- Joins one leg of an instrument table to the folded edge of its stainless top, and closes the leg's upper end.
- Datum: the inner corner where the top's two skirts meet; x and y run along their inner faces, and z = 0 is the skirts' lower edge. The skirts are 1.5 mm thick.
- The leg is a stainless tube, 25.4 x 1.6 mm, axis at x = y = 15.5, with its square end at z = 0.
- Each skirt carries an inward return, which starts 50.4 mm from the corner and reaches 7.2 mm in from the skirt's inner face. It slopes down by 10° to drain, so its tip hangs 1 mm below z = 0. Beside its end, a slot in the skirt rises to z = 3.75 and must be backed for welding.
- The deck's underside is at z = 30.5; its work face must not show heat.
- Load: about 150 N down and 15 Nm of bending from the leg.
- 4,000 a year.

Heat and load both have to stay out of the thin deck, so the joint is a flat plate low in the corner, 26.5 mm below the deck. I use stainless 304 like its neighbours, laser cut and tumbled to take off the sharp edges.

It is 4 mm thick: enough to back the 3.75 mm slots, and still under three times the skirt's thickness, so the weld can heat both. Its sides are 50 mm long. Set 0.2 mm off each skirt, it also ends 0.2 mm from the returns, and the weld runs on from skirt to return.

The tube's edge lies 2.6 mm inside the two outer sides, which is the land for the bead round it. The inner corner is cut off by 42 mm. That leaves 6.7 mm beyond the tube on the diagonal, and arms 8 mm wide at their tips, just spanning the width of the returns' ends, which hang up to 1 mm below the plate. All corners are rounded to 1 mm.

The model, in CadQuery:

```python
"""Corner plate. Its origin is its own outer corner, which lies 0.2 mm in x and in y from the skirts' inner corner."""

import cadquery as cq

PLATE, PLATE_T, PLATE_CLIP, PLATE_R = 50, 4, 42, 1

plate = (
    cq.Workplane("XY")
    .box(PLATE, PLATE, PLATE_T, centered=False)
    .edges("|Z and >X and >Y")
    .chamfer(PLATE_CLIP)
    .edges("|Z")
    .fillet(PLATE_R)
)

result = plate
```
